This pinion sits on a wrist motor of a robot and drives a 76-tooth gear of module 2 at 110 mm centres, at 3,000 rpm and 15 N m at most. Measured from the motor's flange, the 24 mm shaft runs from its collar at 6 mm to 50, carries an 8 × 7 × 32 key and has an M8 thread in its end; the gear's face lies from 76 to 90, and another gear's hub turns from 92 onward, so nothing may reach that far. It runs in grease, the works has no tooth grinding, and 1,500 are wanted each year.

34 teeth fill the 110 mm centres. The hub beyond leaves no place for an outer bearing, so I check whether the pinion can hang on the motor's shaft. At peak the teeth push with 15 / 0.034 = 440 N, about 77 mm out from the collar. With the radial part that is some 36 N m, or 27 MPa in a 24 mm shaft, so it can.

The teeth stand exactly over the gear, from 76 to 90, which keeps 2 mm to the neighbour's hub. A 42 mm hub carries them back to the collar and leaves 5.7 mm of wall over the keyway.

The 24 mm bore ends at 51, just past the shaft. From there a 32 mm bore takes a washer and a short M8 screw, with the head well inside. The steel is 42CrMo4, tempered to 300 HB first, with the bore ground and the teeth finish-hobbed from it. That way no hardening distorts them.

The model, in CadQuery:

```python
"""J6 pinion."""

import math
import cadquery as cq

LEAD = 0.5  # lead-in chamfer
KEY_W, KEY_H, KEY_SUNK = 8, 7, 4  # DIN 6885 A; sunk: depth in the shaft


def polar(r, angle):
    return (r * math.cos(math.radians(angle)), r * math.sin(math.radians(angle)))


def keyway_top(d):
    return d / 2 + KEY_H - KEY_SUNK + 0.3


PRESSURE_ANGLE, BACKLASH = 20, 0.07


def tooth_half_angle(module, teeth, r, backlash=BACKLASH):
    """Half an involute tooth's thickness at radius r, in degrees."""
    pressure = math.radians(PRESSURE_ANGLE)
    here = math.acos(min(1, module * teeth / 2 * math.cos(pressure) / r))
    return math.degrees((math.pi * module / 2 - backlash) / (module * teeth) + math.tan(pressure) - pressure - math.tan(here) + here)


def gear_outline(module, teeth, z):
    pitch, step = module * teeth / 2, 360 / teeth
    radii = (pitch - 0.9 * module, pitch, pitch + module)
    root, halves = pitch - 1.25 * module, [tooth_half_angle(module, teeth, r) for r in radii]
    foot = halves[0] + math.degrees(0.24 * module / root)
    wire = cq.Workplane("XY", origin=(0, 0, z))
    for k in range(teeth):
        rising, falling = ([polar(r, k * step + way * a) for r, a in zip((root, *radii), (foot, *halves))] for way in (-1, 1))
        wire = wire.lineTo(*rising[0]) if k else wire.moveTo(*rising[0])
        wire = (
            wire.lineTo(*rising[1])
            .threePointArc(rising[2], rising[3])
            .threePointArc(polar(radii[2], k * step), falling[3])
            .threePointArc(falling[2], falling[1])
            .lineTo(*falling[0])
        )
    return wire.close()


MOTOR_COLLAR = 6
MODULE, TEETH = 2, 34
HUB_D, HUB_END = 42, 76
BORE_D, BORE_END = 24, 51
RELIEF_D, END = 32, 90

hub, tip = HUB_D / 2, MODULE * (TEETH + 2) / 2
bore, relief = BORE_D / 2, RELIEF_D / 2

# A turned profile of (radius, height), with a lead-in on every standing edge
profile = [
    (bore + LEAD, MOTOR_COLLAR),
    (hub - LEAD, MOTOR_COLLAR),
    (hub, MOTOR_COLLAR + LEAD),
    (hub, HUB_END),
    (tip - LEAD, HUB_END),
    (tip, HUB_END + LEAD),
    (tip, END - LEAD),
    (tip - LEAD, END),
    (relief + LEAD, END),
    (relief, END - LEAD),
    (relief, BORE_END),
    (bore + LEAD, BORE_END),
    (bore, BORE_END - LEAD),
    (bore, MOTOR_COLLAR + LEAD),
]
blank = cq.Workplane("XZ").polyline(profile).close().revolve(360, (0, 0, 0), (0, 1, 0))

keyway = cq.Workplane("XY", origin=(0, 0, MOTOR_COLLAR)).box(
    keyway_top(BORE_D), KEY_W, BORE_END - MOTOR_COLLAR, centered=(False, True, False)
)

teeth = gear_outline(MODULE, TEETH, MOTOR_COLLAR - 1).extrude(END - MOTOR_COLLAR + 2)

result = blank.cut(keyway).intersect(teeth)
```
